An aluminium mounting plate, 15.9 mm thick, has plain 14.3 mm holes near its corners, but the hex bolts that hold it to a housing are only 1/4-20 (6.35 mm) with 12.4 mm split lock washers; each needs a part that carries the bolt's pull to the plate and keeps the bolt near the middle of its hole. From the hole's centre it is 12.7 mm to the plate's edge and 14.3 mm to a block standing on the plate, while a boss elsewhere fixes the plate's position. The air cylinder behind the plate pulls with up to 2.6 kN a bolt, the whole is baked at 120 °C, and 240 are needed a year.

The bolt's lock washer is smaller than the hole, so the part must bridge it. I turn it from 6061-T6 bar, which grows with the plate in the bake.

A 21.5 mm flange rests on the plate. Outside the 14.3 mm hole that leaves 202 mm² of contact, so 2.6 kN presses with 13 MPa. Its 10.75 mm radius stays inside the plate's edge and clears the block by 3.5 mm. Under the lock washer the pressure is 31 MPa, which aluminium bears easily.

A 13.9 mm pilot reaches 6 mm into the hole with 0.2 mm of play a side, and the bore is 6.8 mm for the bolt. Both fits are loose on purpose, because the boss locates the plate and the bolts must not fight it. The flange is 6 mm thick, and the outer corners at both ends are broken by 0.5 mm.

CAD program (build123d, mm):

```python
"""Step washer. Fits a 1/4 bolt to the plate's standard 9/16 hole."""

from build123d import *

EDGE = 0.5
BOLT_CLEAR = 6.8
STEP_D, STEP_H = 21.5, 6
STEP_PILOT_D = 13.9
STEP_PILOT_H = 6


def section(*steps):
    """Half section of a round piece, from its corners (diameter, z)."""
    return Face(Wire.make_polygon([(d / 2, 0, z) for d, z in steps]))


def rims(piece, *corners):
    """The round edges at these (diameter, z)."""
    return [e for e in piece.edges().filter_by(GeomType.CIRCLE) if any((e.arc_center - Vector(0, 0, z)).length + abs(2 * e.radius - d) < 0.001 for d, z in corners)]


with BuildPart() as washer:
    revolve(section((BOLT_CLEAR, -STEP_H), (STEP_D, -STEP_H), (STEP_D, 0), (STEP_PILOT_D, 0), (STEP_PILOT_D, STEP_PILOT_H), (BOLT_CLEAR, STEP_PILOT_H)))
    chamfer(rims(washer, (STEP_D, -STEP_H), (STEP_PILOT_D, STEP_PILOT_H)), EDGE)

result = washer.part
```
